Each arm of a spraying drone ends in a housing that carries the motor on top and its speed controller inside. Datum: the motor's vertical axis at the height of the arm tube's axis; x outward.

1. Grip a 40 mm carbon tube that ends at x -58, and fix its angle.
2. Seat the motor: 30 mm pilot, 52 mm flange, four M4 screws on a 42 mm circle, fitted from below.
3. Take the controller from below: body 36 x 52 x 9 mm, with a 28 x 76 mm heat plate on top and M3 holes at y ±33. The controller, 13 mm high over two 8 mm cylinders under its body, must shed its heat.
4. Close with a 90 mm round cover, four M3 screws on a 74 mm circle.
5. Pass two 6 mm supply leads and a 3 mm signal lead from the tube, and three 3 mm leads up to the motor, in rubber grommets for 16 mm and 11 mm holes.
6. Seat an 8 x 24 mm position light underneath, near the tube. Its lead leaves from a 3.9 mm spigot on its top, 2.5 mm high, at y 9.
7. Bear 155 N of lift and 5.5 N·m of motor torque, in spray. 1,200 a year.

The controller's heat settles the material. In 6061-T6 the housing is also the heat sink: the heat plate lies on two ledges under the motor's deck, and the propeller's air cools the outside. Milling from solid makes bay, deck and tube collar one piece.

The bay's wall is 3 mm and its deck 4 mm, bored 30 mm for the motor's pilot. Four bosses inside the wall take the cover's screws. An 11 mm hole at x 32 leads the motor wires up, and a 16 mm way joins the bay to the tube.

The collar holds 46 mm of tube. Lift bends it by only 155 x 0.058 = 9 N·m at the tube's end, so a wall of about 2 mm is enough. A level slit with four M3 screws closes it. Rivet holes through both sides lie beyond the slit and fix the angle. A groove underneath takes the light's lead.

The model, in build123d:

```python
"""Motor pod."""

import math
from build123d import *

CUT = Mode.SUBTRACT
PITCH = {2.5: 0.45, 3: 0.5, 4: 0.7, 5: 0.8, 6: 1, 8: 1.25, 10: 1.5}
CLEAR = {3: 3.4, 4: 4.5, 5: 5.5, 6: 6.6}
LEAD = 0.4  # lead-in of bores, seats and spigots


def polar(r, angle):
    return r * math.cos(math.radians(angle)), r * math.sin(math.radians(angle))


def ring(r, count, first=0):
    return [polar(r, first + 360 * k / count) for k in range(count)]


SLEEVE_D = 48
RIVET_HOLE = 4.1
POD_RIVET = -68
SLIT = 1.2
SLIT_L = 30
TUBE_SEAT = 40.1
POD_D, POD_TOP, POD_LOW, POD_WALL, DECK_T = 90, 7, -17, 3, 4
NECK_HALF, COLLAR_BACK, COLLAR_END, COLLAR_FLOOR = 23, -54, -104, -58
COLLAR_D, BAND_D, BAND_L = 44, 46, 22
LUG_OUT, LUG_HALF = 30.5, 6
COLLAR_SCREWS = [(x, y) for x in (-98, -88) for y in (-26.5, 26.5)]
POD_WAY_D, POD_WAY_Z, PHASE_HOLE, PHASE_D = 16, -6, (32, 0), 11
COVER_SCREWS = ring(37, 4, 45)
ESC_LEDGE, ESC_TOP, ESC_SCREWS = 28, 0, [(0, -33), (0, 33)]
BEACON_X, BEACON_WAY = -49.6, (9, 4, 3)  # the groove for its lead: off centre, wide, deep
BASE_SCREWS = ring(21, 4, 45)
PILOT_D = 30


def level(z):
    return Plane.XY.offset(z)


def side(y):
    """Sketch in x and z; it extrudes towards -y."""
    return Plane.XZ.offset(-y)


def across(x):
    """Sketch in y and z; it extrudes towards +x."""
    return Plane.YZ.offset(x)


def outline(plane, points, r=0):
    with BuildSketch(plane) as s:
        Polygon(*points, align=None)
        if r:
            fillet(s.vertices(), r)
    return s.sketch


def rect(plane, x0, x1, y0, y1, r=0):
    return outline(plane, [(x0, y0), (x1, y0), (x1, y1), (x0, y1)], r)


def circles(plane, d, points=((0, 0),)):
    with BuildSketch(plane) as s:
        with Locations(*points):
            Circle(d / 2)
    return s.sketch


def slots(plane, length, width, points=((0, 0),), angle=0):
    with BuildSketch(plane) as s:
        with Locations(*points):
            SlotOverall(length, width, rotation=angle)
    return s.sketch


def drill(plane, d, points, depth):
    """Holes that go in against the plane's normal."""
    extrude(circles(plane, d, points), -depth, mode=CUT)


def tap(plane, m, points, depth):
    """Blind threads, with the tap drill's run-on below them."""
    drill(plane, m, points, depth)
    drill(plane, m - PITCH[m], points, depth + 2 * PITCH[m])


def lead_in(plane, d, point=(0, 0)):
    """Chamfers the mouth of a bore that goes in against the plane's normal."""
    add(Solid.make_cone(d / 2 + LEAD, d / 2, LEAD, Plane(plane.from_local_coords(point), z_dir=-plane.z_dir)), mode=CUT)


def under(z):
    """Faces down; its sketch y runs against the piece's."""
    return Plane((0, 0, z), x_dir=(1, 0, 0), z_dir=(0, 0, -1))


def lugged(plane, d, lug, r):
    """A round band with a clamp lug (x0, x1, y0, y1) blended into it."""
    with BuildSketch(plane) as s:
        Circle(d / 2)
        add(rect(Plane.XY, *lug))
        fillet([v for v in s.vertices() if abs(math.hypot(v.X, v.Y) - d / 2) < 0.01 and lug[0] - 0.01 < v.X < lug[1] + 0.01 and lug[2] - 0.01 < v.Y < lug[3] + 0.01 and min(abs(v.X), abs(v.Y)) > 1], r)
    return s.sketch


def rivet_holes(x):
    """Through both sides, square to the motor's axis."""
    extrude(circles(side(0), RIVET_HOLE, [(x, 0)]), SLEEVE_D / 2, both=True, mode=CUT)


inside, deck = POD_D / 2 - POD_WALL, POD_TOP - DECK_T
with BuildPart() as p:
    with BuildSketch(level(POD_LOW)) as plan:
        Circle(POD_D / 2)
        add(rect(Plane.XY, COLLAR_BACK, 0, -NECK_HALF, NECK_HALF))
        fillet([v for v in plan.vertices() if COLLAR_BACK + 1 < v.X < 0], 5.5)
    extrude(amount=POD_TOP - POD_LOW)
    extrude(circles(across(COLLAR_END), COLLAR_D), COLLAR_BACK - COLLAR_END)
    extrude(lugged(across(COLLAR_END), BAND_D, (-LUG_OUT, LUG_OUT, -LUG_HALF, LUG_HALF), 3.5), BAND_L)
    with BuildSketch(level(POD_LOW)) as bay:
        Circle(inside)
        add(circles(Plane.XY, 8, COVER_SCREWS), mode=CUT)
        offset(amount=-4.5)
        offset(amount=4.5)
    extrude(amount=ESC_TOP - POD_LOW, mode=CUT)
    with BuildSketch(level(ESC_TOP)):
        add(bay.sketch_local)
        Rectangle(POD_D, 2 * ESC_LEDGE, mode=Mode.INTERSECT)
        offset(amount=-4.4)
        offset(amount=4.4)
    extrude(amount=deck - ESC_TOP, mode=CUT)
    drill(across(COLLAR_FLOOR), TUBE_SEAT, [(0, 0)], COLLAR_FLOOR - COLLAR_END)
    lead_in(across(COLLAR_END).reverse(), TUBE_SEAT)
    rivet_holes(POD_RIVET)
    extrude(circles(across(COLLAR_FLOOR), POD_WAY_D, [(0, POD_WAY_Z)]), 20, mode=CUT)
    extrude(rect(Plane.XY, COLLAR_END, COLLAR_END + SLIT_L, -POD_D, POD_D), SLIT / 2, both=True, mode=CUT)
    drill(level(LUG_HALF), 6, COLLAR_SCREWS, -BAND_D / 2)
    drill(level(LUG_HALF), CLEAR[3], COLLAR_SCREWS, LUG_HALF)
    drill(Plane.XY, 3, COLLAR_SCREWS, 2 * LUG_HALF)
    drill(level(POD_TOP), PILOT_D, [(0, 0)], DECK_T)
    lead_in(level(POD_TOP), PILOT_D)
    drill(level(POD_TOP), CLEAR[4], BASE_SCREWS, DECK_T)
    drill(level(POD_TOP), PHASE_D, [PHASE_HOLE], DECK_T)
    drill(level(POD_TOP), 3, ESC_SCREWS, POD_TOP - ESC_TOP)
    tap(under(POD_LOW), 3, COVER_SCREWS, 8)
    y, wide, deep = BEACON_WAY
    extrude(slots(level(POD_LOW), 16 + wide, wide, [(BEACON_X + 8, y)]), deep, mode=CUT)

result = p.part
```
